An optical sensor reads the edge of a silicon wafer from inside an aluminium frame. Design the closure that keeps room light out and the cables in. Volume is 60 a year. Sizes in mm; z from the deck, x from the light beam toward the back.
- Frame: 42 wide, top face at z 75, back face at x 30, edge between them R2.
- Openings: on top x -25 to 25, y ±15, with a 4 mm wide cable notch running forward; in the back y ±10 over the full height, widening to y -17 near z 35.
- Threads: M2.5, 5.5 deep, at y ±18; two on top at x -12, two in the back at z 16.
- A second sensor, at x -43 to -28, must look straight up.
- A photomask lies above, underside at z 84, from x -24 inward. At least 6 mm must stay free under it.
- Cleanroom; handling loads only; comes off for service.

Two openings meet at the frame's upper back edge, so one L-shaped sheet closes both and leaves no seam there for light. It is laser-cut from 1.5 mm 5052 and bent once, without a die of its own. Black anodising keeps stray reflections down.

The bend's inner radius is 1.5 mm. The frame's edge has 2, so the sheet lies flat on both faces.

The top leg ends at x -28. It laps 3 mm past the front of the opening and leaves the second sensor's view free. Its upper face is at z 76.5, which keeps 84 - 76.5 = 7.5 mm under the mask. The sheet is as wide as the frame, so it laps the top opening by 6 mm on each side.

The back leg stops 0.3 mm above the deck, so only the frame sits on it. Four 2.9 mm holes give the M2.5 screws 0.2 mm of play all round, for errors in the bend.

The part in build123d (millimetres):

```python
"""Sensor cover. Closes the sensor frame's top and back."""

from build123d import *

CLEAR = {2: 2.4, 2.5: 2.9, 3: 3.4, 4: 4.5, 5: 5.5, 6: 6.6}
SHEET_T, BEND_R = 1.5, 1.5
COVER_GAP = 0.3  # to the deck
FRAME_W, FRAME_H = 42, 75
FRAME_BACK = 30
LID_FRONT, LID_SCREW_X, LID_SCREW_Z, LID_SCREW_PITCH = -28, -12, 16, 36
DOWN = (Align.CENTER, Align.CENTER, Align.MAX)
CUT = Mode.SUBTRACT


def facing(point, way):
    """A place on a face whose outward normal is way."""
    return Plane(point, x_dir=(0, 1, 0) if way[0] else (1, 0, 0), z_dir=way).location


def flat_hole(d, depth):
    Cylinder(d / 2, depth, align=DOWN, mode=CUT)


def lid_screw_places(lift):
    """Two screws on the sensor frame's top and two on its back, lift off its faces."""
    sides = (-LID_SCREW_PITCH / 2, LID_SCREW_PITCH / 2)
    return [Pos(LID_SCREW_X, y, FRAME_H + lift) for y in sides] + [facing((FRAME_BACK + lift, y, LID_SCREW_Z), (1, 0, 0)) for y in sides]


with BuildPart() as cover:
    with BuildSketch(Plane.XZ):
        for out, mode in ((SHEET_T, Mode.ADD), (0, CUT)):
            with BuildSketch(mode=mode) as outline:
                with Locations((LID_FRONT, COVER_GAP)):
                    Rectangle(FRAME_BACK - LID_FRONT + out, FRAME_H - COVER_GAP + out, align=Align.MIN)
                fillet(outline.vertices().group_by(Axis.X)[-1].sort_by(Axis.Y)[-1], BEND_R + out)
    extrude(amount=FRAME_W / 2, both=True)
    with Locations(lid_screw_places(SHEET_T)):
        flat_hole(CLEAR[2.5], SHEET_T)

result = cover.part
```
